Four of these in each wafer reactor lead current up from water-cooled feedthroughs to the heaters, so we need 240 a year. Each carries up to 400 A.

At the bottom a slit clamp with a 12.7 mm bore grips the part over 19 mm. The clamp's top face is the datum. The heater's underside is 57.9 up, with a foil washer, 24 across and 0.5 thick, below it. An M8 screw comes down through the heater and reaches up to 13 below the foil.

Two heat shields lie between 37.9 and 48.9 up. They are lowered over the part through 35 mm holes, and need 5 round it when cold, as it is live at up to 90 V.

The heater end runs about 1,000 K hotter than the clamp, in hydrogen. As little of that heat as possible should reach the clamp.

The part should pass current but not heat, and one metal section does both, so the neck is a compromise. Molybdenum stands the heat and the hydrogen, and turns from bar.

The neck is 14 across and 51 long. It leads 105 W/mK × 154e-6 m² × 1,000 K / 0.051 m = 320 W down to the clamp. At the pad's 25 mm it would lead three times that. The current is densest round the screw thread, where 104 mm² is left: 400 / 104 = 3.8 A/mm².

The pad on top is 25 across. Its 0.5 chamfer leaves 24 flat, the size of the foil, and it passes the shields' holes with 5 all round. The M8 hole is 15 deep, 2 more than the longest reach of the screw.

The shank is 12.7 × 19 for the clamp. The thicker neck forms a shoulder that rests on the clamp's top and so sets the pad's height.

CAD program (build123d, mm):

```python
"""Electrode, upright; z = 0 is the shank's lower end, 19 below the clamp's top face."""

from build123d import *

EDGE = 0.5
HOT_SCREW = 8
FLOOR_T = 30
PORT_SUNK = 2
KF_L = 55
WEB = 3.9
FOIL_T = 0.5
POST_STEPS = ((30, 88), (23, 98), (16, 108))  # diameter and height: lower shield, upper shield, heater
ELECTRODE_D, ELECTRODE_TAP_H, NECK_D, SHANK_L, PAD_T = 25, 15, 14, 19, 6
CLAMP_H = 40
CONDUCTOR_D = 12.7
CONDUCTOR_IN = 90
SEAL_L = 110
BELL_H = 65
MOTOR_L = 115
DECK = MOTOR_L + BELL_H + SEAL_L + WEB + FLOOR_T  # top of the chamber floor
HEATER_Z = DECK + POST_STEPS[2][1]
KF_Z = DECK - PORT_SUNK - KF_L
CLAMP_Z = KF_Z - WEB + CONDUCTOR_IN - SHANK_L
ELECTRODE_Z = CLAMP_Z + CLAMP_H - SHANK_L
ELECTRODE_L = HEATER_Z - FOIL_T - ELECTRODE_Z
UP, DOWN = (Align.CENTER, Align.CENTER, Align.MIN), (Align.CENTER, Align.CENTER, Align.MAX)

with BuildPart() as electrode:
    Cylinder(CONDUCTOR_D / 2, SHANK_L, align=UP)
    with Locations((0, 0, ELECTRODE_L)):
        Cylinder(NECK_D / 2, ELECTRODE_L - SHANK_L, align=DOWN)
        Cylinder(ELECTRODE_D / 2, PAD_T, align=DOWN)
    chamfer([electrode.edges().sort_by(Axis.Z)[k] for k in (0, -1)], EDGE)
    with Locations((0, 0, ELECTRODE_L)):
        Hole(HOT_SCREW / 2, ELECTRODE_TAP_H)

result = electrode.part
```
